A drone's leg ends in a plastic fitting that sits on a tubular skid. One M4 screw ties the fitting down, and it needs a thread inside the skid.

Skid tube: 16 mm outside, 0.85 mm wall. The screw enters from above, 143 mm from the tube's middle; the tube is open at both ends, 187 mm from the middle. The screw leans 5° along the skid, as the leg does, with its head toward the tube's middle, and its tip reaches 1.5 mm past the tube's axis.

On touchdown the leg's 300 N presses the fitting onto the tube, so the thread sees mainly the screw's own tightening, about 1 kN. Once the skid is closed, the part cannot be reached. Grass and rain are normal. 1,200 a year.

The tube's wall is little more than one M4 pitch thick, so it cannot hold a thread itself. A solid plug inside it can.

The plug is 14.1 mm across in a 14.3 mm bore, which leaves 0.1 mm all round for adhesive, and 14 mm long. It is turned from 6061-T6 bar and parted off. The end that leads into the tube has a 0.5 mm chamfer.

The M4 thread runs right through, crosswise, tilted 5° to match the screw. The screw's tip passes the axis by 1.5 mm, so about 8 mm of thread is engaged, twice the screw's diameter and ample for 1 kN in aluminium. A through hole is also easier to tap and clean than a blind one.

The part is tumbled and left bare for the bond.

CAD program (build123d, mm):

```python
"""Skid nut. Bonded in the skid; z runs toward the skid's middle and x points up, from the point where the screw crosses the tube's axis"""

import math
from build123d import *

LEAD = 0.5  # lead-in chamfers
LEG_LEAN = 5
SKID_NUT = (14.1, 14)  # a barrel nut in the skid takes the screw of each T-fitting: diameter, length


def sin(degrees):
    return math.sin(math.radians(degrees))


def cos(degrees):
    return math.cos(math.radians(degrees))


def drills(holes):
    return [Solid.make_cylinder(d / 2, depth, Plane(mouth, z_dir=way)) for mouth, way, d, depth in holes]


def skid_nut_hole():
    """It leans as the leg does: mouth, direction, diameter, depth."""
    way = Vector(cos(LEG_LEAN), 0, sin(LEG_LEAN))
    return way * (SKID_NUT[0] / 2 + 0.5), -way, 4, SKID_NUT[0] + 1


with BuildPart() as nut:
    Cylinder(SKID_NUT[0] / 2, SKID_NUT[1])
    chamfer(nut.edges().sort_by(Axis.Z)[-1], LEAD)
    add(drills([skid_nut_hole()]), mode=Mode.SUBTRACT)

result = nut.part
```
